The spark skirt of a grinding cart hangs below a sheet hood, with a gap of 17 mm between them. Two simple hangers carry it further back; this part holds the front end and must keep it from swinging out of line. It must come off the hood with the skirt, without any screw being removed from the hood. Datum: the front one of two M5 button-head screws in the hood's wall, heads 9.5 mm wide; the second is 70 mm behind it, level. The skirt has two M5 nuts directly below them, 42 mm lower, and lies in the same plane as the hood's wall. Another screw head, 10.5 mm wide, stands on the hood at 95 mm back and 54 mm up. The skirt weighs 0.56 kg and gets knocked by ballast and boots. Twenty a year.

One screw above and one below would let the skirt's end swing like a pendulum. Two above and two below, 70 mm apart, hold it square, so I join all four with one plate.

To lift off, the upper holes are keyholes: a 5.5 mm slot with a 10.5 mm opening 12 mm below its top. With the screws eased a turn, the skirt is raised 12 mm and the heads pass through. The lower holes are plain, since the skirt stays attached.

I laser-cut it from 3 mm 5052. The skirt's weight asks for almost nothing, but the plate bridges an open gap and takes the kicks. The top edge slopes down towards the rear, so it passes well below the third screw. Corners are rounded to 6 mm and the piece is tumbled, because hands go there at every belt change.

The model, in build123d:

```python
"""Gusset. The hood's front screw, the datum, is at x = -630, y = 150; x runs to the rear, y up, and z = 0 lies against the hood."""

from build123d import *

STRAP_T = 3
STRAP_W = (108, 150)
GUSSET_X = (-630, -560)
KEYHOLE = 12
CLEAR = {3: 3.4, 4: 4.5, 5: 5.5, 6: 6.6, 8: 9, 12: 12.5}


def pierce(points, d):
    """Round holes in the open sketch."""
    with Locations(*points):
        Circle(d / 2, mode=Mode.SUBTRACT)


def outline(points, radius=0, mode=Mode.ADD):
    """A polygon with rounded corners in the open sketch."""
    face = Face(Wire.make_polygon(points))
    face = face if face.normal_at().Z > 0 else -face
    add(face.fillet_2d(radius, face.vertices()) if radius else face, mode=mode)


def keyholes(xs):
    """The skirt hangs on the hood's screws: eased a turn, they let it lift off."""
    with BuildSketch() as holes:
        with Locations(*[(x, STRAP_W[1] - KEYHOLE / 2) for x in xs]):
            SlotCenterToCenter(KEYHOLE, CLEAR[5], rotation=90)
        with Locations(*[(x, STRAP_W[1] - KEYHOLE) for x in xs]):
            Circle(10.5 / 2)
    return holes.sketch


first, last = GUSSET_X
with BuildPart() as gusset:
    with BuildSketch():
        outline([(first - 22, 95), (last + 16, 95), (last + 26, 155), (first - 22, 205)], 6)
        pierce([(x, STRAP_W[0]) for x in GUSSET_X], CLEAR[5])
        add(keyholes(GUSSET_X), mode=Mode.SUBTRACT)
    extrude(amount=STRAP_T)

result = gusset.part
```
